- Job: hold the upper end of the return spring inside a hydraulic cylinder's hollow top cap.
- Spring: close-wound from 4 mm wire, 35 mm outside, with plain ends. It needs a hold on about 2.75 coils, and pulls 190 N at rest and 460 N at full stroke.
- Cap: its hollow is 40 mm across, with a flat roof 34 mm across. An M8 thread goes through the 10 mm roof on the axis.
- Above the roof is the pressure gauge's port, with 5 mm free under the gauge adaptor. The gauge gets its oil only through the M8 hole.
- Oil at up to 629 bar surrounds the part on all sides.
- Once the spring is on, only the end faces can be reached with a tool.
- We need 1,500 a year.

A plain-ended spring can be held by screwing its coils onto a thread. The plug is 30 mm across with a 4.5 mm pitch, so 2.75 coils take up 12.4 mm plus the wire's own 4 mm, 16.4 mm in all. No wire can stand out above the face that seats on the roof, so the plug is 16.5 mm long. At 12.5 mm, which covers the pitch alone, it would hold only about 1.9 coils. At a 4 mm pitch, equal to the wire, hardly any crest would be left between the coils.

An M8 stud, turned in one piece with the plug, fills the only way to the gauge. A 2.5 mm hole therefore runs through the whole part. Strength is no concern: the oil pressure balances, and 460 N on the 27 mm² of the hollow neck is 17 MPa. The neck also gives the thread a run-out, so the plug's face seats flat on the roof.

Two 4 mm holes, 15 mm apart, take a pin spanner from either end. C45 bright bar, turned and drilled, is enough, and in oil it needs no coating.

CAD program (CadQuery, mm):

```python
"""Cap anchor, drawn upside down: in the cylinder its stud points up, into the cap's roof."""

import cadquery as cq

ANCHOR_THREAD = 30
ANCHOR_L = 16.5
ANCHOR_PIN_D, ANCHOR_PIN_R, STUD_L, STUD_NECK, STUD_RELIEF, STUD_BORE = 4, 7.5, 11, 6.4, 2, 2.5


def anchor(bore):
    """A plug that is wound into the return spring with a pin spanner; it seats on its face at z = 0."""
    return (
        cq.Workplane("XY")
        .circle(ANCHOR_THREAD / 2)
        .circle(bore / 2)
        .extrude(ANCHOR_L)
        .faces(">Z")
        .workplane(origin=(0, 0, 0))
        .pushPoints([(ANCHOR_PIN_R, 0), (-ANCHOR_PIN_R, 0)])
        .hole(ANCHOR_PIN_D)
    )


neck = cq.Workplane("XY").circle(STUD_NECK / 2).extrude(-STUD_RELIEF)
stud = (
    cq.Workplane("XY", origin=(0, 0, -STUD_L))
    .circle(8 / 2)  # M8
    .extrude(STUD_L - STUD_RELIEF)
    .faces("<Z")
    .edges()
    .chamfer(0.8)
)

result = (
    anchor(STUD_BORE)
    .union(neck)
    .union(stud)
    .faces(">Z")
    .workplane(origin=(0, 0, 0))
    .hole(STUD_BORE)  # leads the oil to the gauge
)
```
